Seal the joint between a robot's connector panel and its cast base against coolant spray and dust (IP54).

The panel is a flat steel plate, 136 × 78 mm with 6 mm corner radii and 4 mm thick. It covers a window of 114 × 54 mm with 10 mm corners in a milled aluminium face, and both share one centre. Six M4 screws pass through the joint at x = 0 and ±62 mm, y = ±33 mm. Their holes in the panel are plain, so water can get down beside the screws. Their threaded holes in the base run right through its wall, about 8 mm thick, into the connector box, so the screws go in with a sealing threadlocker. The panel is drawn down until the gap is 0.8 mm.

The seal shouldn't show outside the panel or hang into the window. Fitters will take it off with the panel during repairs. Quantity: 150 a year.

Coolant and oil point to NBR. A flat frame cut by laser from 1 mm sheet needs no mould at this quantity, and at a 0.8 mm gap it is squeezed by 20%.

The outer edge is cut 1.5 mm inside the panel's edge. Rubber keeps its volume, so the squeezed frame widens from 7.8 to about 9.8 mm, 1 mm on either side, and stays some 0.5 mm inside the panel's edge. A 9 mm frame cut only 0.3 mm inside that edge would widen to about 11.3 mm, and some 0.8 mm of it would show outside the panel. The inner edge stops 1.7 mm short of the window at the ends and 2.7 mm along the sides, which leaves room for the spread there too.

The screws are the weak places, because water can run down their plain holes. Round each of the two middle 4.5 mm holes the frame widens into a tab 10 mm across. That leaves 2.75 mm of rubber between the hole and the inside, and 2.25 mm toward the outside. The four other holes have at least as much in the frame's own corners. The tabs end 1 mm short of the window's edge and stay out of it once squeezed. Tabs 11.6 mm across would leave about 3.5 mm of rubber toward the inside, but they would end only 0.2 mm short of the window's edge and, once squeezed, hang about 0.3 mm into it. The screw holes also locate the gasket while the panel goes on. No tab can stop water that follows the threads through the wall. The threadlocker does that, and fitters must renew it each time they refit the panel.

CAD program (CadQuery, mm):

```python
"""Connector gasket."""

import cadquery as cq

GASKET = 1
CLEARANCE = {2.5: 2.9, 3: 3.4, 4: 4.5, 5: 5.5, 6: 6.6, 10: 11}
HEAD = {2.5: 4.5, 3: 5.5, 4: 7, 5: 8.5, 6: 10}
PANEL = (136, 78)


def grid(xs, ys):
    return tuple((x, y) for x in xs for y in ys)


def rounded(width, height, radius, inset=0):
    return (
        cq.Workplane("XY")
        .rect(width - 2 * inset, height - 2 * inset)
        .extrude(GASKET)
        .edges("|Z")
        .fillet(max(radius - inset, 1))
    )


PANEL_SCREWS = grid((-62, 0, 62), (-33, 33))
screw = 4
inset, width = 1.5, 7.8  # once squeezed, the frame spreads by 1 mm on either side

# The opening leaves a round pad about each screw
pads = cq.Workplane("XY").pushPoints(PANEL_SCREWS).circle((HEAD[screw] + 3) / 2).extrude(GASKET)
opening = rounded(*PANEL, 6, inset + width).cut(pads)
holes = cq.Workplane("XY").pushPoints(PANEL_SCREWS).circle(CLEARANCE[screw] / 2).extrude(GASKET)

result = rounded(*PANEL, 6, inset).cut(opening).cut(holes)
```
